Behind the curved tail skin of a quadcopter, one piece must frame the service hatch and hold the mast of the satellite receiver. Datum: x from the centreline, y aft from the aircraft's centre, z from the ground, in mm.

1. Hatch: 112 x 56 with 8 mm corners, centred at z = 348. Its seal lies on a flat face at y = 162.
2. Hatch screws: M3, in inserts for 4 mm holes, at x = ±51, z = 330 and 366.
3. A 38 x 38 x 22 module must pass through the opening.
4. Skin: its inner surface is given; allow 0.2 for glue.
5. Mast: a 12 mm tube leaning 22° aft, with its axis through (0, 166, 401) and its foot 18 below that point. A 2 mm notch at the back of the foot sets its direction. A lead with its plug runs down inside.
6. The mast carries a 42 g receiver about 50 above that point.
7. Light rain; 150 a year.

The rim of this piece follows a doubly curved skin and the face inside it must be flat for a seal, with a leaning socket on top. At 150 a year that suits sintered PA12, which needs no mould and no draft. It is left as blasted, so that glue holds.

The recess is 112.8 x 56.8 mm, 0.4 mm larger than the hatch all round. A rim 3.1 mm wide surrounds it and is glued to the skin. The seal's face is 2 mm thick, with a 92 x 44 mm window that passes the module. Bosses of 9 mm diameter behind this face give the inserts holes 5.5 mm deep.

The mast's socket has a 12.4 mm bore for glue, and a key 1.6 mm wide at its foot enters the mast's notch, so the mast can't be fitted facing the wrong way. Sintering holds such sizes only to about ±0.3 mm: a 12.1 mm bore could come out at 11.8 mm and a 1.9 mm key at 2.2 mm, and the mast wouldn't go in. The sizes chosen leave the tube and the key 0.05 mm a side at worst. At the other end the gap round the tube is 0.35 mm, so the glue is a thickened epoxy that fills it. The key's play, 0.2 mm a side as drawn and 0.35 mm at most, lets a centred mast turn by about 2° either way, or 3° at most, so a jig holds the mast centred and in line while the glue sets. An 8 mm hole goes on below for the lead. A block 10 mm wide joins the socket to the hatch's rim.

CAD program (FreeCAD, mm):

```python
"""Tail frame. Lies behind the skin round the hatch, and holds the mast."""

import FreeCAD as App
import Part
from FreeCAD import Vector
from math import cos, dist, hypot, pi, radians, sin, sqrt

ROTOR_X, ROTOR_Y = 402, 397
ARM_Z = (336, 373)  # the rear arms stand higher, so that they fold over the front ones
ARM_REACH = 335  # from the end of a stub to the rotor axis, at 45 degrees
STUB_X, STUB_Y = ROTOR_X - ARM_REACH / sqrt(2), ROTOR_Y - ARM_REACH / sqrt(2)
GLUE = 0.4  # on the diameter of the mast's bore, and off the width of its key: sintering varies by 0.3
WALL, BOND = 2, 0.2  # the skin's thickness, and the glue between its inner surface and this piece
STUB_D = 32
BELLY_Z, ROOF_Z, ROOF_PEAK_Y = 290, 413, 45
HULL_HALF_W, HULL_HALF_L, HULL_FULLNESS = (117, 114), (196, 190), (4.4, 3)
CHINE_Z, CHINE_R = (335, 371), 10  # the widest line
TUMBLEHOME, UNDERCUT = 0.3, (0.38, 0.33)  # slope of the sides above and below it
ROOF_CROWN, ROOF_FALL, NOSE_DROOP = 17, (26, 19), 40
BELLY_RISE, BELLY_FLAT_L = (5, 32), (120, 110)
SHOULDER_BLEND, BILGE_BLEND, STUB_BLEND = 24, 28, (42, 65)
HATCH_Y = 162
HATCH_W = 112
HATCH_H = 56
HATCH_Z = 348
HATCH_SCREWS = [(x, HATCH_Z + z) for x in (-51, 51) for z in (-18, 18)]
HATCH_WINDOW, HATCH_OPENING, HATCH_LAND = (92, 44), (HATCH_W + 0.8, HATCH_H + 0.8, 8.4), 3.5
INSERT_M3 = (4, 4)
MAST_D, MAST_LEAN, MAST_Y, MAST_Z, MAST_SOCKET, MAST_KEY = 12, 22, 166, 401, 18, 2

MAST = App.Placement(Vector(0, MAST_Y, MAST_Z), App.Rotation(Vector(1, 0, 0), -MAST_LEAN))


def blend(a, b, size):
    """The lesser of two distances, with the corner between them rounded over size."""
    return min(a, b) - max(size - abs(a - b), 0) ** 3 / (6 * size**2)


def outside_skin(x, y, z):
    """How far a point lies outside the skin: sides, roof and belly blended into a hull."""
    rear, t = y > 0, min(max(y / 300 + 0.5, 0), 1)
    along = lambda pair: pair[0] + (pair[1] - pair[0]) * t * t * (3 - 2 * t)
    w, l, n, above = along(HULL_HALF_W), HULL_HALF_L[rear], along(HULL_FULLNESS), z - along(CHINE_Z)
    u, v = abs(x) / w + 1e-9, abs(y) / l + 1e-9
    plan = (u**n + v**n) ** (1 / n)
    sides = (plan - 1) / hypot((u / plan) ** (n - 1) / w, (v / plan) ** (n - 1) / l)
    sides += (TUMBLEHOME if above > 0 else along(UNDERCUT)) * (hypot(above, CHINE_R) - CHINE_R)
    aft = y > ROOF_PEAK_Y
    run = (y - ROOF_PEAK_Y) / (HULL_HALF_L[1] + (-ROOF_PEAK_Y if aft else ROOF_PEAK_Y))
    roof = ROOF_Z - ROOF_CROWN * (x / 100) ** 2 - ROOF_FALL[aft] * run**2 - (0 if aft else NOSE_DROOP * run**6)
    belly = BELLY_Z - 1 + BELLY_RISE[rear] * (max(abs(y) - BELLY_FLAT_L[rear], 0) / 70) ** 2
    skin = -blend(blend(-sides, roof - z, SHOULDER_BLEND), z - belly, BILGE_BLEND)
    for k, sy in enumerate((-1, 1)):
        dx, dy = abs(x) - STUB_X, sy * y - STUB_Y
        fade = max(-(dx + dy) / sqrt(2) - 60, 0) ** 2 / 100
        skin = blend(skin, hypot((dx - dy) / sqrt(2), z - ARM_Z[k]) - STUB_D / 2 + fade, STUB_BLEND[k])
    return skin


def on_skin(start, way):
    """Where a line from inside meets the skin."""
    at = lambda far: [a + far * b for a, b in zip(start, way)]
    far, step = 0, 6
    while outside_skin(*at(far + step)) < 0:
        far += step
    for _ in range(16):
        step /= 2
        far += step * (outside_skin(*at(far + step)) < 0)
    return at(far)


def skin_normal(p):
    x, y, z = p
    return Vector(
        outside_skin(x + 0.1, y, z) - outside_skin(x - 0.1, y, z),
        outside_skin(x, y + 0.1, z) - outside_skin(x, y - 0.1, z),
        outside_skin(x, y, z + 0.1) - outside_skin(x, y, z - 0.1),
    ).normalize()


def skin_rib(sy, share, heading):
    """Points at even steps from roof to belly, in an upright half plane that starts on the way to a stub."""
    middle = (BELLY_Z + ROOF_Z) / 2
    start = (share * STUB_X, share * sy * STUB_Y, middle + (ARM_Z[sy > 0] - middle) * min(share / 0.6, 1))
    way = lambda a: (sin(a) * cos(radians(heading)), sin(a) * sy * sin(radians(heading)), cos(a))
    angles = [pi * k / 90 for k in range(91)]
    fine = [on_skin(start, way(a)) for a in angles]
    run = [0]
    for a, b in zip(fine, fine[1:]):
        run.append(run[-1] + dist(a, b))
    between = []
    for k in range(1, 28):
        s = run[-1] * k / 28
        i = sum(r <= s for r in run) - 1
        between.append(on_skin(start, way(angles[i] + angles[1] * (s - run[i]) / (run[i + 1] - run[i]))))
    return [fine[0], *between, fine[-1]]


def spline(points):
    curve = Part.BSplineCurve()
    curve.interpolate(Points=points, Parameters=[float(k) for k in range(len(points))])
    return curve.toShape()


def hull(inset=0):
    """The body, or the room that lies inset inside it: each quarter is one loft from the middle planes to the end of its stub."""
    shares = [0, 0.08, 0.16, 0.24, 0.32, 0.39, 0.45, 0.5, 0.545, 0.585, 0.62, 0.65, 0.68, 0.71, 0.74, 0.77, 0.8, 0.84, 0.88, 0.92, 0.96, 1]
    faces = []
    for sy in (-1, 1):
        stub = Vector(STUB_X, sy * STUB_Y, ARM_Z[sy > 0])
        ribs = []
        for share in shares:
            spread = 45 + 45 * (max(share - 0.8, 0) / 0.2) ** 2
            normal = skin_normal if share < 1 else lambda p: (Vector(*p) - stub).normalize()
            sides = [[Vector(*p) - normal(p) * inset for p in skin_rib(sy, share, 45 + s * spread)] for s in (-1, 1)]
            ribs.append(Part.Wire([spline(sides[0]), spline(sides[1][::-1])]))
        quarter = [*Part.makeLoft(ribs, False, False, False, 8).Faces, Part.Face(ribs[-1])]
        faces += [*quarter, *(face.mirror(Vector(0, 0, 0), Vector(1, 0, 0)) for face in quarter)]
    body = Part.makeCompound(faces)
    body.sewShape()
    return Part.Solid(body.Shells[0])


def hatch_block(w, h, r, y, depth):
    """Block centred on the hatch, from y backward, with its four corners rounded."""
    block = Part.makeBox(w, depth, h, Vector(-w / 2, y, HATCH_Z - h / 2))
    corners = [e for e in block.Edges if abs(e.CenterOfMass.y - y - depth / 2) < 1e-6]
    return block.makeFillet(r, corners)


def on_mast(shape):
    return shape.transformed(MAST.toMatrix())


BACK = Vector(0, 1, 0)

frame = hatch_block(HATCH_W + 2 * HATCH_LAND, HATCH_H + 2 * HATCH_LAND, 8 + HATCH_LAND, HATCH_Y - WALL, 30)
bosses = [Part.makeCylinder(4.5, 6.5, Vector(x, HATCH_Y - 6.5, z), BACK) for x, z in HATCH_SCREWS]
socket = on_mast(Part.makeCylinder(MAST_D / 2 + 2.2, 30, Vector(0, 0, -MAST_SOCKET - 2)))
web = Part.makeBox(10, 16, 25, Vector(-5, HATCH_Y - 2, HATCH_Z + HATCH_H / 2 + 2))
frame = frame.multiFuse([*bosses, socket, web]).removeSplitter()
frame = frame.common(hull(WALL + BOND))

frame = frame.cut(hatch_block(*HATCH_OPENING, HATCH_Y, 30))
frame = frame.cut(hatch_block(*HATCH_WINDOW, 4, HATCH_Y - WALL, WALL))

frame = frame.cut(on_mast(Part.makeCylinder((MAST_D + GLUE) / 2, MAST_SOCKET + 15, Vector(0, 0, -MAST_SOCKET))))
frame = frame.cut(on_mast(Part.makeCylinder(4, MAST_SOCKET + 15, Vector(0, 0, -MAST_SOCKET - 13))))
key_w, key_h = MAST_KEY - GLUE, 2 * MAST_KEY - 0.4
key = Part.makeBox(key_w, 3, key_h, Vector(-key_w / 2, MAST_D / 2 - 1.5, -MAST_SOCKET - key_h / 2))
frame = frame.fuse(on_mast(key)).removeSplitter()  # clocks the mast

for x, z in HATCH_SCREWS:
    frame = frame.cut(Part.makeCylinder(INSERT_M3[0] / 2, 5.5, Vector(x, HATCH_Y - 5.5, z), BACK))

result = frame
Part.show(result)
```
